A 10 kg hose's 52 mm plug enters this part 60 mm deep and is held by 10 mm PEEK balls that reach 2 mm into its groove, 47 mm behind its rim, against 970 N from 7 bar, 146 N from the valve sleeve and a 300 N pull. Two keys for 6 mm grooves, at 22.5° and 157.5°, start 28 mm behind the rim, and a wrongly keyed plug must stop there. From the mouth inward, a locking sleeve's 68.8 mm land covers 6 to 17 mm outside and stops there; a flange with an M72 x 2 thread ends at 88 and takes the pull on its rear end; a 51.8 mm valve sleeve and its spring work inside from 38 to 135, watched by a magnetic sensor at 103; an M56 x 1.5 tail closes the rear, 135 to 148; hydrofluoric and hydrochloric acid, peroxide, no metal, 5 to 40 °C, 60 a year.

I turn the body from PVDF, which stands the acids and lets the sensor feel a magnet through its 8 mm wall.

The balls sit at 60 - 47 = 13 mm. Eight share a straight pull of 1416 N, 177 N each. The plastic left between their seats, about 830 mm², sees 1.7 MPa; dents and the hose's weight need a test. The seats are drilled 10.2 mm from outside and narrow to 9.5, so no ball falls into the empty bore.

The key grooves are 60 - 28 = 32 mm long and lie midway between ball seats. A wrong plug stops 28 mm deep, 10 mm short of the valve sleeve's shoulder.

Outside, a groove at 4.4 to 6 mm takes a ring that stops the locking sleeve. An 80 mm collar behind the M72 thread passes the pull to the flange. A 3 mm hole underneath, at 114, drains the spring room and shows a leak. The M72 thread settles which way the body faces once its collar is tight, so a hole drilled beforehand could miss the underside by up to half a turn; with the hole on top, leaked acid would stand in the room unseen. I therefore have it drilled last, with the body screwed home in its flange and still empty, at the lowest point of the flange as it will be bolted on. There it lies 18 mm behind the collar, clear for the drill. Body and flange then stay together as a pair, and a spare body is drilled in the same way.

The part in build123d (millimetres):

```python
"""Socket body. The mouth lies on z = 0 and z runs inward, level in use; -y is underneath."""

import math
from types import SimpleNamespace as Sizes
from build123d import *

G14, G38, G1 = (13.157, 1.337), (16.662, 1.337), (33.249, 2.309)  # ISO 228
PIPE_TAP_DRILLS = {G14: 11.8, G38: 15, G1: 30.5}
RUN_OUT = 2  # pitches of drilled hole under a thread, and of a turned thread's relief
POINT, POINTED_TO = 0.3, 25  # a drill's point over its diameter; larger drills are flat
WELL_FLOOR = 68
WELL_END = 88
LOCK_LAND = (6, 17)
STOP_BORE = 65
STOP_GROOVE = 1.6
SOCKET_D, SOCKET_BORE, SOCKET_THREAD, SOCKET_COLLAR = 68, 52, (72, 2), (80, 8)
SOCKET_FLOOR = 135
SOCKET_END = 148
TAIL_THREAD = (56, 1.5)
TAIL_POCKET, SOCKET_VENT_AT = SOCKET_FLOOR - RUN_OUT * TAIL_THREAD[1], 114
BALLS = 8
BALL_D = 10
BALL_AT = 13
BALL_SEAT_L = 6.4
BALL_LIP = 9.5
KEY_ANGLES, KEY_D, KEY_L = (22.5, 157.5), 6, 32  # code of the chemical: a wrong plug stops 10 before it would push the valve sleeve
PLAY = 0.2
CUT = Mode.SUBTRACT
HERE = ((0, 0),)
UP = (0, 0, 1)
DOWN = (0, 0, -1)
FORE = (0, -1, 0)


def rod(d, start, end, at=HERE, mode=Mode.ADD, plane=Plane.XY):
    """Round bosses or holes between two heights over a plane."""
    with BuildSketch(plane.offset(start)) as section:
        with Locations(*at):
            Circle(d / 2)
    extrude(section.sketch, end - start, dir=plane.z_dir, mode=mode)


def turned(*profile, mode=Mode.ADD):
    """A profile of (diameter, z) revolved about z."""
    with BuildSketch(Plane.XZ) as section:
        Polygon(*[(d / 2, z) for d, z in profile], align=None)
    revolve(section.sketch, Axis.Z, mode=mode)


def neck(root, past, start, end):
    """A square groove that is turned from one diameter to another."""
    turned((root, start), (past, start), (past, end), (root, end), mode=CUT)


def relief_d(size, inside):
    return size[0] + 0.5 if inside else round(size[0] - 1.4 * size[1], 1)


def relief(size, shoulder, toward, inside=False):
    """The groove in which a turned thread ends, from its shoulder toward +z or -z."""
    neck(relief_d(size, inside), size[0], shoulder, shoulder + toward * RUN_OUT * size[1])


def minor(size):
    """The bored core of an inside thread."""
    return round(size[0] - size[1], 1)


def tap_drill(size):
    return PIPE_TAP_DRILLS.get(size, minor(size))


def holes(size, depth, mouths, out=UP, end="point", core=tap_drill):
    """Like holes of a diameter or a thread, with their mouths on a face that looks along out. They end in the drill's "point", "flat" or go "through"."""
    thread = size if isinstance(size, tuple) else None
    d = core(size) if thread else size
    run_out = math.ceil(RUN_OUT * thread[1]) if thread and end != "through" else 0
    return Sizes(d=d, depth=depth + run_out, thread=thread, thread_l=depth, mouths=mouths, out=out, end="flat" if d > POINTED_TO else end)


def drill(*patterns):
    for hole in patterns:
        for mouth in hole.mouths:
            face = Plane(mouth, z_dir=hole.out)
            rod(hole.d, -hole.depth, 0, mode=CUT, plane=face)
            if hole.thread:
                rod(hole.thread[0], -hole.thread_l, 0, mode=CUT, plane=face)
            if hole.end == "point":
                with Locations(face.offset(-hole.depth)):
                    Cone(0, hole.d / 2, POINT * hole.d, align=(Align.CENTER, Align.CENTER, Align.MAX), mode=CUT)


def level(z, places=HERE):
    return [(x, y, z) for x, y in places]


def polar(r, angle, at=(0, 0)):
    return at[0] + r * math.cos(math.radians(angle)), at[1] + r * math.sin(math.radians(angle))


BALL_SEATS = [holes(d, depth, [(*polar(SOCKET_D / 2, angle), BALL_AT)], (*polar(1, angle), 0), end)  # the larger drill's point leaves a lip that keeps the ball in
              for angle in range(0, 360, 360 // BALLS)
              for d, depth, end in ((BALL_D + PLAY, BALL_SEAT_L, "point"), (BALL_LIP, (SOCKET_D - SOCKET_BORE) / 2 + 1, "through"))]
KEY_GROOVES = holes(KEY_D, KEY_L, level(0, [polar(SOCKET_BORE / 2, angle) for angle in KEY_ANGLES]), DOWN, "flat")
SOCKET_VENT = holes(3, (SOCKET_D - SOCKET_BORE) / 2 + 1, [(0, -SOCKET_D / 2, SOCKET_VENT_AT)], FORE, "through")  # drains the spring room and shows a leak; drilled with the body home in its flange, so its angle to the key grooves varies

collar, collar_l = SOCKET_COLLAR
with BuildPart() as body:
    turned((SOCKET_BORE + 2, 0), (SOCKET_D - 2, 0), (SOCKET_D, 1), (SOCKET_D, WELL_FLOOR), (SOCKET_THREAD[0], WELL_FLOOR + 2), (SOCKET_THREAD[0], WELL_END),
           (collar, WELL_END), (collar, WELL_END + collar_l), (SOCKET_D, WELL_END + collar_l), (SOCKET_D, SOCKET_END),
           (TAIL_THREAD[0], SOCKET_END), (TAIL_THREAD[0], TAIL_POCKET), (SOCKET_BORE, TAIL_POCKET), (SOCKET_BORE, 2))
    neck(STOP_BORE, SOCKET_D, LOCK_LAND[0] - STOP_GROOVE, LOCK_LAND[0])  # for the stop ring
    relief(SOCKET_THREAD, WELL_END, -1)
    relief(TAIL_THREAD, TAIL_POCKET, 1, inside=True)
    drill(*BALL_SEATS, KEY_GROOVES, SOCKET_VENT)

result = body.part
```
